- Bearing for the spindle that swings the thumb of a powered hand sideways.
- Datum: front face of the block that holds it. The block is 6.4 mm deep and 11.2 mm wide, with a reamed 8 mm hole.
- Spindle: 5.95 mm across.
- In front, a gear hub 12 mm across turns with the spindle, 0.6 mm off the block's face. Behind, a clip on the spindle sits 6.45 mm from the datum.
- Movement: 35 degrees at up to 110 degrees a second, only without grip load.
- At full grip, standing still: about 390 N thrust from the hub toward the block, 80 N sideways and 1 N m of tilt with the thumb opposite the fingers; about 300 N, 230 N and 2.6 N m with the thumb against the side of the index finger.
- Grease at assembly only. Quantity: 200 a year.

Thrust is the main load here, so the bush needs a flange as well as a bore. I turn it from phosphor bronze, with seat and bore in one chucking so that they run true.

The flange is 0.5 mm thick, which leaves the hub 0.1 mm of play. At 10.5 mm across it stays on the block and offers about 52 mm² to the hub: 390 / 52 = 7.5 MPa.

The seat is 8.03 mm, a press fit in the hole, and as long as the block is deep. The bore is turned to 6.02 mm, 0.07 mm over the spindle; pressing the bush in closes it by 0.01 to 0.02 mm, which leaves 0.05 to 0.06 mm. The 2.6 N m tilt puts 6 × 2600 / (6 × 6.3²), roughly 65 MPa, on the bore's ends, and the 230 N sideways brings that to about 70 MPa. Phosphor bronze carries this at rest, and it is acceptable because the thumb doesn't swing under load. The rear end finishes flush with the block, 0.05 mm before the clip.

The part in CadQuery (millimetres):

```python
"""Carrier bush. z is the spindle's axis and points to the rear; the block's front face, the brief's datum, lies at z = 14.6."""

import cadquery as cq

LEAD = 0.3  # lead-in of bores and shaft ends
PRESS = 0.03  # interference of larger pins and bushes
TOWER_X = (4.3, 21)
BLOCK_X = 14.6
CARRIER_BUSH_OUT, CARRIER_BUSH_IN = [BLOCK_X - 0.5, (10.5, BLOCK_X), (8 + PRESS, TOWER_X[1])], [BLOCK_X - 0.5, (6.02, TOWER_X[1])]

front, (flange_d, flange_back), (body_d, back) = CARRIER_BUSH_OUT
bore_d = CARRIER_BUSH_IN[1][0]

result = (
    cq.Workplane("XY", origin=(0, 0, front))
    .circle(flange_d / 2)
    .extrude(flange_back - front)
    .faces(">Z")
    .workplane()
    .circle(body_d / 2)
    .extrude(back - flange_back)
    .faces(">Z")
    .workplane()
    .hole(bore_d)
    .faces(">Z")
    .edges()
    .chamfer(LEAD)
    .faces("<Z")
    .edges(cq.selectors.RadiusNthSelector(0))
    .chamfer(LEAD)
)
```
